The upper plate of a bench cell harvester carries its filter block and plumbing, and gets splashed with saline. 60 a year. From the plate's centre:
- Legs below, M5 threads: x ±129, y ±207.
- Filter block above on four 19 mm posts, M5 threads: x -95.5 and 2.5, y ±166. Leaning on a corner puts up to 260 N on one post.
- Under the block, centred on x -46.5, hoses drop and eight screws are driven from below, within 120 x 290 mm.
- Two rinse heads on top: G1/4 ports at (115, 69) and (115, 146), each amid four M4 studs at 51 mm pitch, fitted from below.
- Mains box below: M4 nuts at (73, ±12.5).
- Gauge line, 4 mm: (51, -171).
- Accessories: M4 thread at (-131, -143); in the +x edge, M5 threads at y -146, -120, 108, 134 and a 4 mm pin at y -92.

Accessory threads in the edge settle the thickness: an M5 in 18 mm sheet keeps 6.5 mm of acrylic above and below it. Cast acrylic stands saline and is routed from both sides; the edge holes are drilled in a jig.

A window of 127 x 306 mm lets hoses and hex key through. It stops 3.5 mm short of the posts, so each post has its full seat. That leaves a strip 75 mm wide at each end. With 260 N on the post at x 2.5, the leg at x 129 carries 133 N, and 133 x 126.5 / 3750 mm³ gives 4.5 MPa at the post's hole, which is low for acrylic.

Screws for legs and box are countersunk from above, so the top wipes clean. The rinse heads' studs are countersunk from below. The plate is 304 x 456 mm.

The model, in build123d:

```python
"""Deck."""

import math
from build123d import *

DOWN = (Align.CENTER, Align.CENTER, Align.MAX)
X, Y, Z = Vector(1, 0, 0), Vector(0, 1, 0), Vector(0, 0, 1)
PIPE, PIPE_SMALL, UNF = 13.157, 9.73, 6.35  # G1/4, G1/8, 1/4-28 UNF; every fitting's thread is sealed with PTFE tape
PITCH = {2: 0.4, 3: 0.5, 4: 0.7, 5: 0.8, 8: 1.25, 10: 1.5, UNF: 0.907, PIPE_SMALL: 0.907, PIPE: 1.337}
CORE = {2: 1.6, 3: 2.5, 4: 3.3, 5: 4.2, 8: 6.8, 10: 8.5, UNF: 5.5, PIPE_SMALL: 8.8, PIPE: 11.8}
CLEAR = {2: 2.4, 3: 3.4, 4: 4.5, 5: 5.5}
SUNK = {3: 6.3, 4: 9.4, 5: 10.4}  # ISO 2009 heads
DRILL_POINT = 118
PLATE_W = 304
PLATE_L = 456
DECK_T = 18
DECK_R = 3
LEG_SPAN, POST_SPAN = (258, 414), (98, 332)
WINDOW_L, WINDOW_R = 306, 7
HOLDER_SCREWS, HOLDER_PIN_Y, HOLDER_DEPTH = (-146, -120, 108, 134), -92, 22  # in the +x edge, for accessories
SPARE_SCREW, LINE_HOLE_AT, LINE_HOLE_D = (-131, -143), (51, -171), 4.5  # a fixing point for accessories; the gauge line's way up through the deck
BLOCK_X = -46.5
BLOCK_W = 127
WASH_X, WASH_Y = 115, (69, 146)
WASH_STUDS = 51
BOX_L = 102
BOX_HANGERS = [(-28, -12.5), (-28, 12.5)]
BOX_X = PLATE_W / 2 - BOX_L / 2


def grid(x_pitch, y_pitch, nx=2, ny=2):
    return [((i - (nx - 1) / 2) * x_pitch, (j - (ny - 1) / 2) * y_pitch) for i in range(nx) for j in range(ny)]


def at(point, axis=Z, across=None):
    """A place whose z points along axis, and its x along across."""
    axis = Vector(axis).normalized()
    across = Vector(across) if across else (X if abs(axis.X) < 0.9 else Y)
    return Location(Plane(origin=point, z_dir=axis, x_dir=across - axis * across.dot(axis)))


WASH_SCREWS = [(WASH_X + x, middle + y) for middle in WASH_Y for x, y in grid(WASH_STUDS, WASH_STUDS)]


def outline(points, plane=Plane.XY):
    with BuildSketch(plane) as sketch:
        turning = sum(a[0] * b[1] - a[1] * b[0] for a, b in zip(points, [*points[1:], points[0]]))
        Polygon(*(points if turning > 0 else points[::-1]), align=None)
    return sketch.sketch


def half_section(*points):
    """Radius and height of a turned shape."""
    return outline(points, Plane.XZ)


def point_length(d):
    return d / 2 / math.tan(math.radians(DRILL_POINT / 2))


def drill_depth(d, depth):
    return depth + 3 * PITCH[d]


def drilled(d, depth):
    """A blind hole down from the current places, ending in the drill's point."""
    with BuildPart(mode=Mode.PRIVATE) as hole:
        revolve(half_section((0, 0), (d / 2, 0), (d / 2, -depth), (0, -depth - point_length(d))), Axis.Z)
    return hole.part


def tapped(d, depth):
    """A blind tapped hole, drilled three pitches deeper than its thread."""
    r, floor = CORE[d] / 2, drill_depth(d, depth)
    with BuildPart(mode=Mode.PRIVATE) as hole:
        revolve(half_section((0, 0), (d / 2, 0), (d / 2, -depth), (r, -depth), (r, -floor), (0, -floor - point_length(2 * r))), Axis.Z)
    return hole.part


def sunk(d, depth, tapped_through=False):
    """A hole for a countersunk screw."""
    r = (d if tapped_through else CLEAR[d]) / 2
    with BuildPart(mode=Mode.PRIVATE) as hole:
        revolve(half_section((0, 0), (SUNK[d] / 2, 0), (r, r - SUNK[d] / 2), (r, -depth), (0, -depth)), Axis.Z)
    return hole.part


def plain(d, depth):
    with BuildPart(mode=Mode.PRIVATE) as hole:
        Cylinder(d / 2, depth, align=DOWN)
    return hole.part


def holes(shape, points, axis=Z):
    """Cuts a hole at each point of a face that looks along axis."""
    add([at(p, axis) * shape for p in points], mode=Mode.SUBTRACT)


def level(points, z, shift=(0, 0)):
    return [(x + shift[0], y + shift[1], z) for x, y in points]


with BuildPart() as deck:
    with BuildSketch():
        RectangleRounded(PLATE_W, PLATE_L, DECK_R)
        with Locations((BLOCK_X, 0)):
            RectangleRounded(BLOCK_W, WINDOW_L, WINDOW_R, mode=Mode.SUBTRACT)
    extrude(amount=DECK_T)
    holes(sunk(5, DECK_T), level(grid(*LEG_SPAN), DECK_T))
    holes(plain(CLEAR[5], DECK_T), level(grid(*POST_SPAN), 0, (BLOCK_X, 0)), -Z)
    holes(sunk(4, DECK_T), level(WASH_SCREWS, 0), -Z)
    holes(sunk(4, DECK_T), level(BOX_HANGERS, DECK_T, (BOX_X, 0)))
    holes(sunk(4, DECK_T, tapped_through=True), [(*SPARE_SCREW, DECK_T)])
    holes(plain(LINE_HOLE_D, DECK_T), [(*LINE_HOLE_AT, DECK_T)])
    holes(plain(PIPE, DECK_T), [(WASH_X, y, DECK_T) for y in WASH_Y])
    holes(tapped(5, HOLDER_DEPTH), [(PLATE_W / 2, y, DECK_T / 2) for y in HOLDER_SCREWS], X)
    holes(drilled(CLEAR[4], HOLDER_DEPTH), [(PLATE_W / 2, HOLDER_PIN_Y, DECK_T / 2)], X)

result = deck.part
```
